One motor controller in a drone gives off about 6 W at full continuous load, in air of up to 40 °C. Its heat must leave through the wall of a closed bay.

Take the middle of the controller's hot area as datum, x along the wall. The hot parts lie within 36 × 24 mm, behind a 0.5 mm thermal pad. Two M2 screws hold the board at x = −4, 9.5 mm above and below the middle.

The bay's floor and roof are 1.2 mm plates, 36 mm apart. M3 screws come through each at x = −21 and x = 9, in a line 8 mm outward from the thermal pad's face. The opening in the wall is about 52 mm long. Outside there is moving air and light rain. Two per craft, 600 a year.

The piece has to conduct, close the wall and tie to both plates, so I mill it from 6061-T6 plate. The body is 52 × 36 × 8 mm: its edges meet floor and roof, and four M3 threads in them take the plates' screws.

Inside, a raised 36 × 24 × 4 mm pad meets the hot area and holds the rest of the board clear. Outside, six slots 3 mm wide and 6 mm deep leave 1.8 mm fins and a 2 mm base. The slots suit a common cutter.

The outer lands are 4.5 mm thick, enough for the M3 threads. The M2 holes, at ±9.5 mm, run in line with fins, so they have metal below them.

Slot walls and face give about 5,600 mm². At an assumed 25 W/m²K, 6 W raises it by 6 / (25 × 0.0056) = 43 K. That is about 83 °C on the hottest day, to be tested.

The part in OpenSCAD (millimetres):

```openscad
// Rear heat sink. x and y are measured from the middle of the hot area; z = 0 is the body's inner face, 4 mm outward from the thermal pad, and +z points into the bay.

$fn = 96;
eps = 0.01;

PITCH = 0.4;  // M2 thread

BAY_H = 36;
SINK_L = 52;
SINK_W = BAY_H;
SINK_T = 8;
FIN_DEPTH = 6;
FIN_SLOT = 3;
FIN_PITCH = 4.8;
FIN_SLOTS = 6;
SINK_PAD = [36, 24, 4];
SINK_EDGE_X = [-21, 9];
ESC_HOLES = [[-4, -9.5], [-4, 9.5]];
ESC_HOLE_D = 2;
ESC_HOLE_DEPTH = 4.6;
EDGE_HOLE_D = 3;
EDGE_HOLE_DEPTH = 4.5;

module centred(size, r) {
    offset(r = r) square([size[0] - 2 * r, size[1] - 2 * r], center = true);
}

// Blind tapped hole, down from z = 0: thread, then core and drill point.
module tapped_hole(d, depth, pitch) {
    core = (d - pitch) / 2;
    reach = depth + 3 * pitch;
    rotate([180, 0, 0])
        rotate_extrude()
            polygon([
                [0, -eps], [d / 2, -eps], [d / 2, depth],
                [core, depth], [core, reach], [0, reach + core * tan(20)]
            ]);
}

difference() {
    union() {
        translate([0, 0, -SINK_T])
            linear_extrude(SINK_T) centred([SINK_L, SINK_W], 2);
        translate([0, 0, -eps])
            linear_extrude(SINK_PAD[2] + eps) centred(SINK_PAD, 2);
    }

    // Slots between the fins
    for (i = [0 : FIN_SLOTS - 1])
        translate([-SINK_L / 2 - eps,
                   (i - (FIN_SLOTS - 1) / 2) * FIN_PITCH - FIN_SLOT / 2,
                   -SINK_T - eps])
            cube([SINK_L + 2 * eps, FIN_SLOT, FIN_DEPTH + eps]);

    for (p = ESC_HOLES)
        translate([p[0], p[1], SINK_PAD[2]])
            tapped_hole(ESC_HOLE_D, ESC_HOLE_DEPTH, PITCH);

    // Edge holes, through into the outermost slots
    for (s = [-1, 1], x = SINK_EDGE_X)
        translate([x, s * SINK_W / 2, -SINK_T / 2])
            rotate([s * 90, 0, 0])
                translate([0, 0, -eps])
                    cylinder(d = EDGE_HOLE_D, h = EDGE_HOLE_DEPTH + 2 * eps);
}
```
